Design the cover that keeps spatter and dust off a small encoder board and its backup battery, on top of a robot's connector box. The flat seat runs from x 0 to 73 mm, forward from the box's rear edge, and from y −72 to 137. On it stand the board, 42 x 110 mm, centred at (29, 71), with plugs and leads up to about 50 mm high, and the battery, 42 x 24 and 54 high, at (29, −50). Two M5 threads wait at (66, −45) and (66, 110). Turning parts of the robot pass 64 mm above the seat, and only 44 mm above it forward of x 63. It must come off for battery changes and carries no load. 1,500 a year.

Height decides this part: the battery needs 54 mm and the robot sweeps past at 64. The hood is 62 high with a 4 mm top, which leaves 4 mm over the battery and 2 mm under the moving parts. That outer gap is tight for a sand casting, so the height is checked on every piece.

A356, cast in one piece, has no seams to seal, and its milled rim lies flat on a film of liquid gasket. The box is 58 x 205 mm at the rim, with 4 mm walls and 1.5° of draft inside and out. At its level, the board still has more than 3.5 mm on each side.

Both screws lie in front of the wall, on lugs only 5 mm thick. With their heads they stay well under the 44 mm limit there, and the inside stays free of bosses.

The part in CadQuery (millimetres):

```python
"""Board hood. The box's rear edge, the brief's x 0, lies at x = -313 here, and the seat at z = 144; y is the brief's."""

import cadquery as cq

CLEAR = {3: 3.4, 4: 4.5, 5: 5.5, 6: 6.6, 8: 9, 10: 11, 12: 13.5, 16: 18}
DRAFT = 1.5
BOX_H = 142
HOOD_X, HOOD_Y, HOOD_H = (-313, -255), (-70, 135), 62  # board cover on the connector box
HOOD_SEAT = BOX_H + 2
HOOD_SCREWS = [(-247, -45), (-247, 110)]


def hood_block(inset, height, r, edge):
    """A drafted block on the seat, `inset` from the hood's outline, with corners of radius r and its top edge rounded."""
    outline = (
        cq.Sketch()
        .rect(HOOD_X[1] - HOOD_X[0] - 2 * inset, HOOD_Y[1] - HOOD_Y[0] - 2 * inset)
        .vertices()
        .fillet(r)
    )
    return (
        cq.Workplane("XY", origin=(sum(HOOD_X) / 2, sum(HOOD_Y) / 2, HOOD_SEAT))
        .placeSketch(outline)
        .extrude(height, taper=DRAFT)
        .faces(">Z")
        .edges()
        .fillet(edge)
    )


seat = cq.Workplane("XY", origin=(0, 0, HOOD_SEAT))

lugs = (
    seat.pushPoints([(x - 6, y) for x, y in HOOD_SCREWS])
    .slot2D(12 + 2 * 7, 2 * 7)
    .extrude(5, taper=DRAFT)
)
holes = seat.pushPoints(HOOD_SCREWS).circle(CLEAR[5] / 2).extrude(5 + 0.5)

result = (
    hood_block(0, HOOD_H, 7, 5)
    .union(lugs)
    .cut(hood_block(4, HOOD_H - 4, 4, 2))
    .cut(holes)
)
```
